- Carries the warning beacon of a grape harvester above its service deck.
- Datum: the underside of a deck bearer, a steel box 100 mm high, whose side face is free for the mast.
- The beacon weighs 450 g, stands 115 mm above the mast's top and clamps over a 24 mm pole (DIN 14620) for 50 mm. Its 6 mm cable comes from below and should be protected.
- The light must show over the crop bins, which reach about 395 mm above the datum. Nothing may stand higher than the machine's hood, 826 mm above it.
- The picking head shakes at up to 10 Hz and must not set the mast swinging.
- 150 a year, outdoors.

DIN 14620 fixes the outside at 24 mm. A 2 mm wall leaves a 20 mm bore, through which the cable runs up to the lamp, so I choose plain S235 tube, sawn to 620 mm.

It starts 10 mm above the bearer's underside and is welded along the remaining 90 mm of its side. The top then lies 630 mm above the datum. The beacon stands clear of the bins and ends at 745 mm, below the hood.

About 530 mm of tube is free above the bearer. With the lamp on top it sways at about 34 Hz if the foot is taken as rigid, well above the shaker's 10 Hz. Both ends are square and open. The mast is powder-coated with the frame, after welding.

The part in CadQuery (millimetres):

```python
"""Beacon mast. Its foot is z = 0, 10 above the bearer's underside. RAIL_TOP (that underside) and MAST_TOP are heights above the ground."""

import cadquery as cq

POST = 100
RAIL_Z = 2310
RAIL_TOP = RAIL_Z + POST
MAST_TOP = 3040


def tube(d, wall, length):
    """Sawn tube along z."""
    return cq.Workplane("XY").circle(d / 2).circle(d / 2 - wall).extrude(length)


result = tube(24, 2, MAST_TOP - RAIL_TOP - 10)
```
